Each side of a 1.4 kg toy rover runs on an endless belt round three wheels on fixed centres. From the front wheel, the rear one is 166 mm back at the same height, and the driven one is 118 mm back and 55 mm up; the floor is 16 mm below the lower centres. All wheels have drums 26.4 mm across with a groove 8.8 mm wide in the middle. In the driven wheel's groove are 12 gaps at 7.24 mm pitch on a 13.8 mm radius, 4 mm wide at the drum, 3.6 mm at 2 mm depth and 2 mm at 3.3 mm. Side plates stand 45 mm apart. The drive pulls up to 18 N, on carpet and smooth floors. 100,000 a year.

Rubber grips smooth floors and bends round the small wheels. The path sets the length: the three straight runs add up to 369.2 mm, or 51 pitches, and the wraps make one full wheel turn of 12 more. So the belt has 63 pitches. Moulded to the path's full 456 mm it would have no tension, and on fixed centres nothing takes up the slack, so the lugs could jump their gaps. So it is moulded 3% short, as a round ring: 442 mm round the pitch line, or 7.02 mm per pitch. Stretched onto the wheels, it then has the gaps' pitch and about 12 N of tension.

A web 1.3 mm thick carries the pull; over 44 mm of width, 18 N on top of the 12 N of tension is only 0.5 MPa. The 44 mm leaves 0.5 mm to each side plate, and slightly more once the stretch has narrowed the belt. Flat ribs 1.5 mm high fill the rest of the 2.8 mm between drum and floor, with narrow grooves between them so that the belt bends at the web.

Inside, one lug per pitch, 8 mm wide and 3 mm high, runs in the wheels' groove. It keeps the belt on sideways and drives it too. Lugs taper from 3.7 mm at the web to 1.4 mm, so they swing into the gaps freely. Only two or three are engaged at once.

All features run straight across the width, so the mould parts at mid-width.

The part in build123d (millimetres):

```python
"""Track belt, as moulded: a ring about z, which runs across the belt from mid-width. The wheels' centres are given as (back, up from the floor)."""

import math
from build123d import *

BELT_W = 44
FRONT, TOP, REAR = (-116, 16), (2, 71), (50, 16)
WHEELS = (FRONT, TOP, REAR)
RIBS, SPROCKET_TEETH = 63, 12
SPANS = sum(math.dist(a, b) for a, b in zip(WHEELS, (TOP, REAR, FRONT)))
BELT_PITCH = SPANS / (RIBS - SPROCKET_TEETH)
PITCH_R = SPROCKET_TEETH * BELT_PITCH / (2 * math.pi)
WEB, BELT_R = 1.3, FRONT[1]
DRUM_R = PITCH_R - WEB / 2
BELT_STRETCH = 0.03  # moulded this much short, so that on the wheels it has the gaps' pitch and 12 N of tension
MOULD_R = (1 - BELT_STRETCH) * RIBS * BELT_PITCH / (2 * math.pi)  # the ring's pitch line
GROOVE_TOP, GROOVE_FLOOR = 2.2, 1.3
LUG_W, LUG_H, LUG_ROOT, LUG_TIP = 8, 3, 4, 1.4  # guide and drive lugs inside the belt


def outline(radius):
    """The ring's circle that comes to lie at that radius on a wheel."""
    with BuildSketch() as circle:
        Circle(MOULD_R + radius - PITCH_R)
    return circle.sketch


def marks(phase):
    """A place for each pitch on the ring's pitch line, with its x outward."""
    angles = [2 * math.pi * (k + phase) / RIBS for k in range(RIBS)]
    return [Location((MOULD_R * math.cos(a), MOULD_R * math.sin(a)), math.degrees(a)) for a in angles]


rib_h = BELT_R - PITCH_R + 0.2
with BuildPart() as band:
    extrude(outline(BELT_R), BELT_W / 2, both=True)
    chamfer(band.edges().group_by(Axis.Z)[0] + band.edges().group_by(Axis.Z)[-1], 1.3)
    with BuildSketch():
        add(outline(DRUM_R))
        with Locations(*marks(0.5)):
            Polygon((WEB / 2, -GROOVE_FLOOR / 2), (rib_h, -GROOVE_TOP / 2), (rib_h, GROOVE_TOP / 2), (WEB / 2, GROOVE_FLOOR / 2), align=None)
    extrude(amount=BELT_W, both=True, mode=Mode.SUBTRACT)
    with BuildSketch():
        with Locations(*marks(0)):
            Polygon((-WEB / 2 - LUG_H, LUG_TIP / 2), (-WEB / 2 - LUG_H, -LUG_TIP / 2), (-0.3, -LUG_ROOT / 2), (-0.3, LUG_ROOT / 2), align=None)
    extrude(amount=LUG_W / 2, both=True)

result = band.part
```
